A servo's motor pinion drives this wheel, which turns the pinion of the next stage with it. Datum: the face of the bush on which the finished gear unit runs, z up.

- Motor pinion: 11 teeth, module 0.3, 20°, shift +0.4, at 9.3 mm centres, with teeth from z -0.95 to 1.85. The reduction is 51 : 11.
- Next pinion: enters from above with a knurled spigot, 2.72 mm across and 1.4 mm long, from z 0.1; its teeth start above that.
- Bush: 3.6 mm across. The deck round it lies at z -0.15.
- Another wheel turns above z 1.9, and a fixed post stands 8.1 mm from the axis.
- Transmits 34 mN m at stall, at up to 3,450 rpm, in grease.
- 100,000 a year.

The ratio gives 51 teeth, and a shift of -0.4 matches the pinion's at 9.3 mm centres. The tip diameter is 15.66 mm, which clears the post by about 0.3 mm.

At stall the rim carries 34 / 7.65 = 4.4 N, so strength decides nothing. Free-cutting brass C360 is turned from bar, reamed and hobbed quickly.

The toothed disc is 1.2 mm thick, while the spigot offers 1.4 mm of length. A hub 4.6 mm across uses all of it and stands 0.2 mm below the disc. The hub runs on the bush and keeps the teeth at least 0.35 mm off the deck.

The bore is 2.7 mm, so the spigot's knurl presses in by 0.02 mm. A 0.3 mm chamfer at the upper end guides it.

CAD program (build123d, mm):

```python
"""First wheel. Here z = 0 is the hub's lower face, which is placed 0.1 mm above the brief's datum, the face of the bush."""

from math import acos, cos, hypot, pi, radians, sin, sqrt, tan
from typing import NamedTuple
from build123d import *

class Teeth(NamedTuple):
    module: float
    count: int
    shift: float
    topping: float = 0
    thinning: float = 0.03  # this gear's share of the backlash
    root_fillet: float = 0  # of moulded teeth; hobbed ones take theirs from the hob

    @property
    def tip_d(self):
        return self.module * (self.count + 2 * (1 + self.shift - self.topping))

    @property
    def root_d(self):
        return self.module * (self.count - 2.5 + 2 * self.shift)


PRESSURE_ANGLE = 20
SHIFT = 0.4
FIRST_WHEEL = Teeth(0.3, 51, -SHIFT)
LEAD_IN = 0.3
FIRST_SPIGOT_D = 2.7
FIRST_SPIGOT_L = 1.4
FIRST_WHEEL_FACE, FIRST_HUB_D = 1.2, 4.6
STANDING = (Align.CENTER, Align.CENTER, Align.MIN)


def level(z):
    return Plane.XY.offset(z)


def tooth_outline(teeth):
    """Involute teeth, the first one centred on +X."""
    angle = radians(PRESSURE_ANGLE)
    base_r, root_r, tip_r = teeth.module * teeth.count / 2 * cos(angle), teeth.root_d / 2, teeth.tip_d / 2
    half_at_base = (pi / 2 + 2 * teeth.shift * tan(angle) - teeth.thinning / teeth.module) / teeth.count + tan(angle) - angle

    def polar(r, a):
        return r * cos(a), r * sin(a)

    def half(r):
        roll = acos(min(1, base_r / r))
        return half_at_base - tan(roll) + roll

    start_r, foot, pitch = max(base_r, root_r), half(root_r), 2 * pi / teeth.count
    if teeth.root_fillet:  # tangent to the flank and to the root circle
        centre_r = root_r + teeth.root_fillet
        start_r = hypot(base_r, sqrt(centre_r ** 2 - base_r ** 2) - teeth.root_fillet)
        foot = half(centre_r) + teeth.root_fillet / base_r
    radii = [start_r + (tip_r - start_r) * (k / 4) ** 1.5 for k in range(5)]
    with BuildLine() as tooth:
        for side in (-1, 1):
            Spline([polar(r, side * half(r)) for r in radii])
            ends = polar(root_r, side * foot), polar(start_r, side * half(start_r))
            if teeth.root_fillet:
                RadiusArc(*ends, -side * teeth.root_fillet)
            elif start_r > root_r:
                Line(*ends)
        ThreePointArc(polar(tip_r, -half(tip_r)), polar(tip_r, 0), polar(tip_r, half(tip_r)))
        ThreePointArc(polar(root_r, foot), polar(root_r, pitch / 2), polar(root_r, pitch - foot))
    return Face(Wire([edge.rotate(Axis.Z, 360 * k / teeth.count) for k in range(teeth.count) for edge in tooth.edges()]))


with BuildPart() as wheel:
    Cylinder(FIRST_HUB_D / 2, FIRST_SPIGOT_L, align=STANDING)
    with BuildSketch(level(FIRST_SPIGOT_L)):
        add(tooth_outline(FIRST_WHEEL))
    extrude(amount=-FIRST_WHEEL_FACE)
    with Locations((0, 0, FIRST_SPIGOT_L)):
        CounterSinkHole(FIRST_SPIGOT_D / 2, FIRST_SPIGOT_D / 2 + LEAD_IN, counter_sink_angle=90)

result = wheel.part
```
